A sheet-metal box on a mower's tail holds its batteries and motor drivers. This is its floor. x is from the middle, y back, z up from the ground, in mm.
- The box's side walls, to which it is welded, have their inner faces at x = ±342.5.
- The hull's tail plate ends at y = 814, and the removable back begins at 1052.5.
- The upper face is z = 220.5. Five batteries of 6.2 kg stand on it side by side, from x = -193.5 to 193.5, in a thin tray that is welded on, and slide out to the rear.
- Two drivers of 0.9 kg are screwed down with M5 at x = ±240 and ±310, y = 872 and 1028.
- The back's lower M5 screws enter this part at x = ±110, z = 207.
- Rough ground shakes it with about 3 g. Water that gets in must run out. 300 a year.

Thirty-three kilograms on a 685 mm span would bend a flat 2.5 mm sheet by some 28 mm, since the batteries stand in the middle 387 mm. Two folded lips turn it into a beam. With them the load gives 38,000 N mm / 977 mm³ = 39 MPa, or 117 MPa at 3 g, where DC01 yields at 140 MPa or more, and the floor sags by well under a millimetre.

The front lip stands up 26 mm. The rear one turns down to z 197, because an upright lip there would block the batteries. It also holds the two clinch nuts for the back.

The floor stops short of the tail plate: 1.5 mm stays open ahead of the front lip, and 6.5 mm beyond the lip's ends at x = ±305. Water on the floor cannot cross the lip; it runs round these ends and drains there.

The piece is laser-cut from DC01 and folded twice, with eight 5.5 mm holes for the drivers. The clinch nuts' holes are drilled to size. Its edges are brushed, since hands reach in here.

The model, in build123d:

```python
"""Box floor. Two lips stiffen it under the batteries; the rear one turns down, so that they slide out over it. The gap ahead drains the box."""

import math
from build123d import *

SEAM = 0.05  # play of a fitted weld
EDGE_BREAK = 0.2  # brushed onto the cut edges of the large sheet pieces that a hand meets
CLEAR = {3: 3.4, 4: 4.5, 5: 5.5, 6: 6.6, 8: 9, 10: 11, 12: 13.5, 20: 21}  # clearance holes
CLINCH = {5: (6.4, 8.7, 2), 6: (8.7, 11, 4)}  # self-clinching nuts: hole, body and its height
TAIL_Y = 810
TAIL_T = 4
BOX_HALF, BOX_T, BOX_FLOOR, BOX_BACK = 345, 2.5, 218, 1055
BOX_FRONT, BOX_REAR = TAIL_Y + TAIL_T, BOX_BACK - BOX_T
BACK_SCREWS = [(s * x, z) for s in (1, -1) for x, z in ((330, 250), (330, 368), (110, BOX_FLOOR - 11))]
DRIVER_AT, DRIVER_HOLES = (275, 950), [(x, y) for x in (-35, 35) for y in (-78, 78)]
Y = Vector(0, 1, 0)
Z = Vector(0, 0, 1)


def contour(points, radii):
    """A closed wire through points, each corner rounded by its radius."""
    edges, ends = [], []
    for before, corner, after, radius in zip([points[-1], *points], points, [*points[1:], points[0]], radii):
        a, b = (before - corner).normalized(), (after - corner).normalized()
        half = math.radians(a.get_angle(b)) / 2
        back = radius / math.tan(half) if radius else 0
        crown = corner + (a + b).normalized() * (radius / math.sin(half) - radius) if radius else None
        ends.append((corner + a * back, crown, corner + b * back))
    for (start, crown, end), following in zip(ends, [*ends[1:], ends[0]]):
        if crown is not None:
            edges.append(Edge.make_three_point_arc(start, crown, end))
        if (following[0] - end).length > 1e-6:
            edges.append(Edge.make_line(end, following[0]))
    return Wire(edges)


def folded(facets, thickness, radius=None):
    """One sheet from facets of its outside, with true bends. The first facet runs counter-clockwise as seen from
    outside; each further one starts with the edge along which it hangs on an earlier one. Corners are (x, y, z[, r])."""
    radius = radius or thickness
    sheets = [[(Vector(*tuple(c)[:3]), (*tuple(c), 0)[3]) for c in facet] for facet in facets]
    middles = [sum((p for p, _ in sheet), Vector()) / len(sheet) for sheet in sheets]
    normals = [sum((a[0].cross(b[0]) for a, b in zip(sheets[0], sheets[0][1:] + sheets[0][:1])), Vector()).normalized()]

    def set_back(sheet, origin, way):
        kept = []
        for (p, r), (q, _) in zip(sheet, sheet[1:] + sheet[:1]):
            u, v = (p - origin).dot(way), (q - origin).dot(way)
            if u > -1e-6:
                kept.append((p, r))
            if min(u, v) < -1e-6 and max(u, v) > 1e-6:
                kept.append((p + (q - p) * (u / (u - v)), 0))
        return kept

    bends = []
    for child, ((a, _), (b, _), *_) in enumerate(sheets[1:], 1):
        along = (b - a).normalized()
        parent = next(k for k in reversed(range(child)) if max(abs((p - middles[k]).dot(normals[k])) for p in (a, b)) < 1e-4)
        inward, onward = (((m - a) - along * (m - a).dot(along)).normalized() for m in (middles[parent], middles[child]))
        axis, angle = onward.cross(inward).normalized(), 180 - inward.get_angle(onward)
        normals.append(normals[parent].rotate(Axis((0, 0, 0), axis), angle))
        skin = radius + thickness if onward.dot(normals[parent]) < 0 else -radius
        back = abs(skin) * math.tan(math.radians(angle) / 2)
        sheets[parent] = set_back(sheets[parent], a + inward * back, inward)
        sheets[child] = set_back(sheets[child], a + onward * back, onward)
        bends.append((parent, child, a, along, inward, onward, back, skin, axis, angle))
    solids = [Solid.extrude(Face(contour(*map(list, zip(*sheet)))), normal * -thickness) for sheet, normal in zip(sheets, normals)]
    for parent, child, a, along, inward, onward, back, skin, axis, angle in bends:
        spans = [[(p - a).dot(along) for p, _ in sheets[k] if abs((p - a).dot(way) - back) < 1e-4] for k, way in ((parent, inward), (child, onward))]
        p, q = (a + inward * back + along * s for s in (max(map(min, spans)), min(map(max, spans))))
        edge = Face(Wire.make_polygon([p, q, q - normals[parent] * thickness, p - normals[parent] * thickness]))
        solids.append(Solid.revolve(edge, angle, Axis(p - normals[parent] * skin, axis)))
    return solids[0].fuse(*solids[1:], tol=1e-5).clean()


def drill(diameter, spots, way=Z, depth=10):
    """Holes in the part that is being built, reaching depth to both sides of each spot."""
    with Locations(*(Plane(Vector(spot), z_dir=way) for spot in spots)):
        Cylinder(diameter / 2, 2 * depth, mode=Mode.SUBTRACT)


def cut_edges(thickness):
    """Where the sheet that is being built was cut, but for round holes: each edge, with the normals of the sheet and of the cut."""
    walls = faces().filter_by(lambda face: face.area < 0.6 * thickness * sum(edge.length for edge in face.edges()))
    wall_at = {edge: wall for wall in walls for edge in wall.edges() if not edge.is_closed}
    rims = [(edge, face.normal_at(edge @ 0), wall_at[edge].normal_at(edge @ 0)) for face in faces() - walls for edge in face.edges() if edge in wall_at]
    return [(edge, up, out) for edge, up, out in rims if up.dot(out) < 0.7]


def break_flange_edges(thickness, size):
    """Chamfers the cut edges of a folded sheet: a wedge is swept along each edge, and runs out in the reliefs of the bends."""
    if size:
        wedges = [(Wire.make_polygon([edge @ 0 + way * size for way in (up - 2 * out, out - 2 * up, up + out)]), edge) for edge, up, out in cut_edges(thickness)]
        add([Solid.sweep(Face(wedge), edge) for wedge, edge in wedges], mode=Mode.SUBTRACT)


BOX_IN = BOX_HALF - BOX_T
DRIVER_SPOTS = [(s * DRIVER_AT[0] + x, DRIVER_AT[1] + y) for s in (1, -1) for x, y in DRIVER_HOLES]
BOX_SKIRT = BOX_FLOOR - 21
edge_break = EDGE_BREAK

half, front, top = BOX_IN - SEAM, BOX_FRONT + 1.5, BOX_FLOOR + BOX_T
with BuildPart() as box:
    add(folded([[(-half, front + BOX_T, top), (half, front + BOX_T, top), (half, BOX_REAR, top), (-half, BOX_REAR, top)],
                [(-305, front + BOX_T, top), (305, front + BOX_T, top), (305, front + BOX_T, top + 26, 3), (-305, front + BOX_T, top + 26, 3)],
                [(-half, BOX_REAR, top), (half, BOX_REAR, top), (half, BOX_REAR, BOX_SKIRT, 3), (-half, BOX_REAR, BOX_SKIRT, 3)]], BOX_T))
    drill(CLEAR[5], [(*spot, top) for spot in DRIVER_SPOTS])
    drill(CLINCH[5][0], [(x, BOX_REAR, z) for x, z in BACK_SCREWS[2::3]], Y)
    break_flange_edges(BOX_T, edge_break)

result = box.part
```
